Each stator slot of a 600 V motor must be closed toward the rotor after its coil is in. Radii are from the motor's axis.
- The slot's mouth is 3 mm wide out to radius 59, and flares from there to the slot's full width at radius 60.
- A liner covers the slot's walls from radius 60.2 outward. Between its faces there is 4.2 mm at radius 60.2 and 5.3 mm at 66.2.
- The core is 175 mm long, and the liner stands out 3 mm at each end.
- Behind it lie wires of 1.32 mm, which must neither escape nor find a short path to the iron.
- It is pushed in lengthwise with the coil, then soaked in resin.
- Our insulation former takes nothing thinner than 0.5 mm.
- 72,000 a year.

A flat strip would close the mouth but leave a bare path round its edges to the iron. I use a U-shaped cap instead. Its web bridges the mouth, and its legs lap 6 mm inside the liner.

The web is 4.2 mm wide outside, so it can't pass the 3 mm mouth. The legs spread with the slot to 5.3 mm at their ends and lie flat against the liner.

PET film faced with aramid paper insulates well and takes a set when hot. It is drawn off the coil through a hot former and cut to length, which suits 72,000 pieces without a mould. The thickness is 0.5 mm, the least that the former takes, and the outer corners have a radius of 1.1.

At 181 mm it ends level with the liner, 3 mm beyond the core at each end.

The model, in build123d:

```python
"""Slot wedge."""

from math import cos, radians, tan
from build123d import *

STACK_L = 175
SLOTS = 36
TOOTH_W = 5
SLOT_FROM = 60
SLOT_ANGLE = 360 / SLOTS
LINER_T, LINER_OUT = 0.5, 3  # 0.3 of film would do, but the former takes 0.5 at least
LINER_PLAY = 0.15  # for the burrs and stagger of the sheets; the resin fills it
WEDGE_T, WEDGE_LEG, WEDGE_R = 0.5, 6, 1.1  # a cap whose legs lap inside those of the liner
LINER_L = STACK_L + 2 * LINER_OUT


def slope(angle):
    return tan(radians(angle))


def outline(points, plane=Plane.XY):
    """A sketch through the points, with the corners rounded that have a radius."""
    with BuildSketch(plane) as sketch:
        with BuildLine():
            Polyline(*[p[:2] for p in points], close=True)
        make_face()
        for x, y, radius in (p for p in points if len(p) > 2):
            fillet(sketch.vertices().sort_by_distance((x, y, 0))[0], radius)
    return sketch.sketch


REAR = (0, 0, 1)


def slot_side(radius, inset=0):
    """Half the width of a slot between parallel teeth."""
    return radius * slope(SLOT_ANGLE / 2) - (TOOTH_W / 2 + inset) / cos(radians(SLOT_ANGLE / 2))


LINER_FROM, LINED = SLOT_FROM + 0.2, LINER_PLAY + LINER_T
WEDGE_END = LINER_FROM + WEDGE_LEG


def wedge_side(inset):
    """The outside (0) or the inside (WEDGE_T) of the slot wedge, from the end of one leg to that of the other."""
    web = LINER_FROM + inset
    half = [(WEDGE_END, slot_side(WEDGE_END, LINED + inset)), (web, slot_side(web, LINED + inset), WEDGE_R - inset)]
    return half + [(x, -y, *r) for x, y, *r in reversed(half)]


WEDGE = wedge_side(0) + wedge_side(WEDGE_T)[::-1]

with BuildPart() as wedge:
    extrude(outline(WEDGE), LINER_L, dir=REAR)

result = wedge.part
```
